We need the rear closure of a 28 mm square stepper motor, 3,000 a year. It holds the rear bearing and lets the shaft and wiring out. Distances run rearward from its joint with the stator.

The stator's bore is 16 mm, and the bearing must sit true to it, as the rotor gap is only 0.05 mm. The rotor ends 1.5 mm short of the joint. The bearing is 14 mm outside and lies from 1.5 to 5.5 mm. A wave washer behind it bears at 5.85 mm and pushes with 19 N. The 8 mm shaft passes on to the rear.

Windings fill an octagon 25.1 mm across flats round an opening 17.5 mm across, with terminals at (±7.2, ±11.2) reaching 3.8 mm. A board with a 17.8 mm hole lies from 2.7 to 3.5 mm, and its 9 mm wide tongue leaves on the +x side. A cable cover is held on that side by two M2 screws, 16 mm apart at 3.7 mm, entering 3 mm.

Four M2 × 27 screws on a 23 mm square, with heads 4 × 1.6 mm, pass through the cap and 18 mm of stator and may go 4 mm beyond. A side load puts 35 N on the bearing.

The pocket, the side window and the recessed corners are all shapes that a die gives at no extra cost per piece, so the cap is cast in aluminium A380. Only the stack side is turned, then the holes are drilled and tapped.

A 15.99 mm spigot centres the cap in the stator. The 14 mm bearing seat is bored inside it, 5.85 mm deep, and its floor carries the washer. A 9 mm hole clears the shaft by 0.5 mm all round.

The 4.6 mm pocket leaves 0.8 mm beyond the terminals. The window is 10 mm wide for the 9 mm tongue, and 4.2 mm deep.

The cap is 8 mm long, with corners recessed 2.4 mm. This leaves 5.6 mm under the screw heads, so the 27 mm screws reach 27 − 5.6 − 18 = 3.4 mm into the front cap, and the heads lie 0.8 mm below the rear face.

The model, in CadQuery:

```python
"""Rear cap."""

from math import cos, radians, sin, tan
import cadquery as cq

LEAD = 0.3  # lead-in chamfer
FINE_LEAD = 0.15  # the cored shaft hole's radius shrinks by this toward the rear face
M2 = 2
M2_CLEAR = 2.4
FRAME, CORNER_R, HOLE_PITCH = 28, 2, 23
FRONT_L, REAR_L = 7, 8
NOTCH_SPAN, NOTCH_DEPTH, NOTCH_R = 16.8, 2.4, 3  # corner recesses for the tie screws' heads
STOCK, OUTER_DRAFT, INNER_DRAFT = 0.4, 1, 3
POCKET_APOTHEM, POCKET_R, CAST_R = 12.85, 1, 0.5
POCKET_DEPTH = 4.6
BOSS_D, SPIGOT_D, SPIGOT_L = 16.7, 15.99, 1
CORED_D, CORED_WAIST_D = 13.5, 12.9
REAR_HOLE_D = 9
WINDOW_W, WINDOW_H = 10, 4.2  # lets the board's tongue out
SHEET, STATOR_SHEETS = 0.5, 36
STACK_L = SHEET * STATOR_SHEETS
POLES = 8
POLE_STEP = 360 / POLES
TERMINAL_RADIUS, TERMINAL_TURN = 13.3, 57
CORE_SHEETS = 14
MAGNET_T = 1
CORE_L = CORE_SHEETS * SHEET
ROTOR_L, BEARING_GAP = 2 * CORE_L + MAGNET_T, 3
BEARING_D = 14
BEARING_W = 4
WAVE_T = 0.25
END_PLAY = 0.1
COVER_SCREW_AT, COVER_SCREW_PITCH = 3.7, 16
COVER_THREAD_L = 5.5
STACK_FRONT = -FRONT_L
STACK_REAR = STACK_FRONT - STACK_L
STACK_MID = (STACK_FRONT + STACK_REAR) / 2
ROTOR_REAR, ROTOR_FRONT = STACK_MID - ROTOR_L / 2, STACK_MID + ROTOR_L / 2
BEARING_STATIONS = (ROTOR_FRONT + BEARING_GAP, ROTOR_REAR - BEARING_GAP - BEARING_W)
WAVE_STATION = BEARING_STATIONS[1] - END_PLAY - WAVE_T
REAR_SEAT_DEPTH = STACK_REAR - WAVE_STATION


def revolved(*points):
    """The round piece with this half section of (radius, z) corners."""
    return cq.Workplane("XZ").polyline(points).close().revolve(360, (0, 0, 0), (0, 1, 0))


def drafted(sketch, depth):
    """The sketch extruded by depth from the cast joint face, with sides that lean in by INNER_DRAFT."""
    return cq.Workplane("XY", origin=(0, 0, -STOCK)).placeSketch(sketch).extrude(depth, taper=INNER_DRAFT)


def octagon_with_bays(apothem):
    """The winding's octagon, with four of its corners drawn out round the terminal pins."""
    x, y = TERMINAL_RADIUS * cos(radians(TERMINAL_TURN)), TERMINAL_RADIUS * sin(radians(TERMINAL_TURN))
    corner = apothem * tan(radians(POLE_STEP / 2))
    bay = x + apothem - y
    neck = apothem + corner - bay
    points = [
        (apothem, -corner), (apothem, corner), (bay, neck), (bay, apothem),
        (-bay, apothem), (-bay, neck), (-apothem, corner), (-apothem, -corner),
        (-bay, -neck), (-bay, -apothem), (bay, -apothem), (bay, -neck),
        (apothem, -corner),
    ]
    return (
        cq.Sketch()
        .polygon(points)
        .vertices(">Y or <Y")
        .fillet(apothem - y)
        .reset()
        .vertices(cq.selectors.BoxSelector((-FRAME, -BOSS_D / 2 - POCKET_R, -1), (FRAME, BOSS_D / 2 + POCKET_R, 1)))
        .fillet(POCKET_R)
        .reset()
    )


def cap_shell(length):
    """The square cup and its bearing boss, as cast. z = 0 meets the stack."""
    boss_end = -SPIGOT_L - STOCK
    outside = cq.Sketch().rect(FRAME, FRAME).vertices().fillet(CORNER_R).reset()
    root = BOSS_D / 2 + (POCKET_DEPTH - boss_end) * tan(radians(INNER_DRAFT))
    return (
        cq.Workplane("XY", origin=(0, 0, -STOCK))
        .placeSketch(outside)
        .extrude(length + STOCK, taper=OUTER_DRAFT)
        .cut(drafted(octagon_with_bays(POCKET_APOTHEM), POCKET_DEPTH + STOCK))
        .union(revolved((0, boss_end), (BOSS_D / 2, boss_end), (root, POCKET_DEPTH), (0, POCKET_DEPTH)))
        .edges()
        .filter(lambda e: abs(e.Center().z - POCKET_DEPTH) < LEAD)
        .fillet(CAST_R)
    )


def joint_face_cut():
    """What the lathe takes off a cap's stack side: joint face, spigot and their lead-ins."""
    under = -SPIGOT_L - 2 * STOCK
    return revolved((0, under), (FRAME, under), (FRAME, 0), (SPIGOT_D / 2, 0), (SPIGOT_D / 2, LEAD - SPIGOT_L), (SPIGOT_D / 2 - LEAD, -SPIGOT_L),
                    (BEARING_D / 2 + LEAD, -SPIGOT_L), (BEARING_D / 2, LEAD - SPIGOT_L), (0, LEAD - SPIGOT_L))


def board_window():
    """The gap in the rear cap's wall that the board's tongue passes."""
    gap = cq.Sketch().push([(FRAME / 2, 0)]).rect(WINDOW_W / 2, WINDOW_W).reset()
    return drafted(gap, WINDOW_H + STOCK)


def rear_casting():
    under, floor = -SPIGOT_L - STOCK, REAR_SEAT_DEPTH - STOCK
    notch = (
        cq.Sketch()
        .rarray(NOTCH_SPAN + FRAME / 2, NOTCH_SPAN + FRAME / 2, 2, 2)
        .rect(FRAME / 2, FRAME / 2)
        .reset()
        .vertices()
        .fillet(NOTCH_R)
        .reset()
    )
    notches = (
        cq.Workplane("XY", origin=(0, 0, REAR_L))
        .workplane(invert=True)
        .placeSketch(notch)
        .extrude(NOTCH_DEPTH, taper=INNER_DRAFT)
    )
    core = revolved((0, under), (CORED_D / 2, under), (CORED_WAIST_D / 2, floor), (REAR_HOLE_D / 2 - STOCK, floor),
                    (REAR_HOLE_D / 2 - STOCK - FINE_LEAD, REAR_L), (0, REAR_L))
    return (
        cap_shell(REAR_L)
        .cut(board_window())
        .cut(notches)
        .faces(">Z")
        .edges()
        .fillet(LEAD)
        .cut(core)
        .edges("%CIRCLE")
        .filter(lambda e: abs(e.radius() - CORED_WAIST_D / 2) < 0.01)
        .fillet(CAST_R)
    )


cover_threads = (
    cq.Workplane("YZ", origin=(FRAME / 2, 0, COVER_SCREW_AT))
    .rarray(COVER_SCREW_PITCH, 1, 2, 1)
    .circle(M2 / 2)
    .extrude(-COVER_THREAD_L)
)

result = (
    rear_casting()
    .cut(joint_face_cut())
    .faces("<Z")
    .workplane(origin=(0, 0, 0))
    .cboreHole(REAR_HOLE_D, BEARING_D, SPIGOT_L + REAR_SEAT_DEPTH)
    .rarray(HOLE_PITCH, HOLE_PITCH, 2, 2)
    .hole(M2_CLEAR)
    .cut(cover_threads)
)
```
